This cap closes the greased drive bearing of a generator to IP54, carries a 70 x 90 x 10 mm shaft seal, and holds the bearing's 150 mm outer ring against an axial push of 500 N. Measured from the end plate's outer face, the ring lies 3 mm inside, in a 150 mm bore; a circlip that sweeps 83 mm turns 0.5 mm inside; a coupling of 135 mm diameter begins 17 mm outside; four M8 bolts, with bonded sealing washers under their heads, pass through cap and plate into the machine on a 172 mm circle; and beyond them a 185 x 2 mm O-ring in the plate lies under the cap, which must stay within a guard's 210 mm opening. The bearing is regreased through M8 x 1 ports every 2,000 running hours with the coupling in place, at some 130 °C, and 300 caps are needed a year.

Bearing, seal and grease set this shape from the inside out. A spigot of 149.9 mm, 3 mm long, reaches the outer ring and stops it. The 136 mm recess goes 1 mm deeper than the plate's face, so the circlip turns 1.5 mm clear of the cap.

The 105 mm nose takes the seal's full 10 mm and ends 15 mm out, 2 mm short of the coupling. The flange is 200 mm wide: it covers the O-ring and fits inside the guard's opening.

Both grease ports, a feed and an outlet at the bottom, stand on a 75 mm radius, so their edges lie 3.5 mm outside the coupling's. There they would miss the recess by 3 mm, so a 12 mm wide notch through the spigot joins each port to it.

All working faces but the notches and holes are round, and 300 a year justify no mould, so the cap is turned from 6061 billet.

The model, in build123d:

```python
"""Outer cap."""

from build123d import *

HOUSING_LENGTH = 226
DRIVE_RIM = 18
DRIVE_JOINT = HOUSING_LENGTH / 2
DRIVE_FACE = DRIVE_JOINT + DRIVE_RIM
LEAD_IN = 1
BROKEN = 0.5
TOP = 90
DRIVE_BEARING = (70, 150, 35, 95.6)  # ISO 15 size 6314, located
DRIVE_BEARING_X = 93
SEAL = (70, 90, 10)
DRAIN_ANGLE = TOP + 180
OUTER_CAP_D = 200
CAP_PLAY = 0.1
CAP_LAND = 7
CAP_FILLET = 2
OUTER_CAP_FLANGE = 7
OUTER_CAP_RECESS = 1
CAP_NOSE_D = 105
CAP_NOSE = 15
CAP_BOLTS, CAP_BOLT_R, CAP_BOLT_START = 4, 86, 45
CAP_BOLT_HOLE = 9
GREASE_D = 8
GREASE_IN, GREASE_OUT = 30, DRAIN_ANGLE
DRIVE_GREASE_R = 75
GREASE_NOTCH = 12


def half_section(points):
    """The outline of a round piece: (r, z), or (r, z, radius) at a rounded corner."""
    with BuildSketch(Plane.XZ) as outline:
        with BuildLine():
            Polyline(*[corner[:2] for corner in points], close=True)
        make_face()
        for r, z, radius in [corner for corner in points if len(corner) == 3]:
            fillet(outline.vertices().sort_by_distance((r, z))[0], radius)
    return outline.sketch


CAP_SPIGOT_R = (DRIVE_BEARING[1] - CAP_PLAY) / 2
CAP_RECESS_R = DRIVE_BEARING[1] / 2 - CAP_LAND
OUTER_CAP_X = DRIVE_FACE
BEARING_CLIP_X = DRIVE_BEARING_X + DRIVE_BEARING[2]
OUTER_CAP_SPIGOT = OUTER_CAP_X - BEARING_CLIP_X
SEAL_FLOOR = CAP_NOSE - SEAL[2]


def cap_spigot(rim, tip, way):
    """(r, z) from the land that locates the bearing's outer ring to the flange's edge."""
    return [(CAP_SPIGOT_R - BROKEN, tip), (CAP_SPIGOT_R, tip + way * BROKEN), (CAP_SPIGOT_R, 0),
            (rim - BROKEN, 0), (rim, way * BROKEN)]


def grease_ports(r):
    return [Rot(Z=a) * Pos(X=r) for a in (GREASE_IN, GREASE_OUT)]


def outer_cap_outline():
    """Spigot, nose, seal seat and recess, each from its end face."""
    rim, nose, seat, lip = OUTER_CAP_D / 2, CAP_NOSE_D / 2, SEAL[1] / 2, SEAL[0] / 2 + 4
    return (cap_spigot(rim, -OUTER_CAP_SPIGOT, 1),
            [(nose - LEAD_IN, CAP_NOSE), (nose, CAP_NOSE - LEAD_IN), (nose, OUTER_CAP_FLANGE, CAP_FILLET),
             (rim - LEAD_IN, OUTER_CAP_FLANGE), (rim, OUTER_CAP_FLANGE - LEAD_IN)],
            [(seat + BROKEN, CAP_NOSE), (seat, CAP_NOSE - LEAD_IN), (seat, SEAL_FLOOR), (lip, SEAL_FLOOR)],
            [(CAP_RECESS_R, -OUTER_CAP_SPIGOT), (CAP_RECESS_R, OUTER_CAP_RECESS, CAP_FILLET),
             (lip + BROKEN, OUTER_CAP_RECESS), (lip, OUTER_CAP_RECESS + BROKEN)])


spigot, nose, seat, recess = outer_cap_outline()
with BuildPart() as cap:
    revolve(half_section(spigot + nose[::-1] + seat + recess[::-1]), Axis.Z)
    with PolarLocations(CAP_BOLT_R, CAP_BOLTS, CAP_BOLT_START):
        Hole(CAP_BOLT_HOLE / 2)
    # A notch in the spigot leads from each grease port into the recess
    with BuildSketch(Plane.XY.offset(OUTER_CAP_RECESS)):
        with Locations(grease_ports(DRIVE_GREASE_R - GREASE_NOTCH)):
            SlotCenterToCenter(2 * GREASE_NOTCH, GREASE_NOTCH)
    extrude(amount=-OUTER_CAP_RECESS - OUTER_CAP_SPIGOT, mode=Mode.SUBTRACT)
    with Locations(grease_ports(DRIVE_GREASE_R)):
        Hole(GREASE_D / 2)

result = cap.part
```
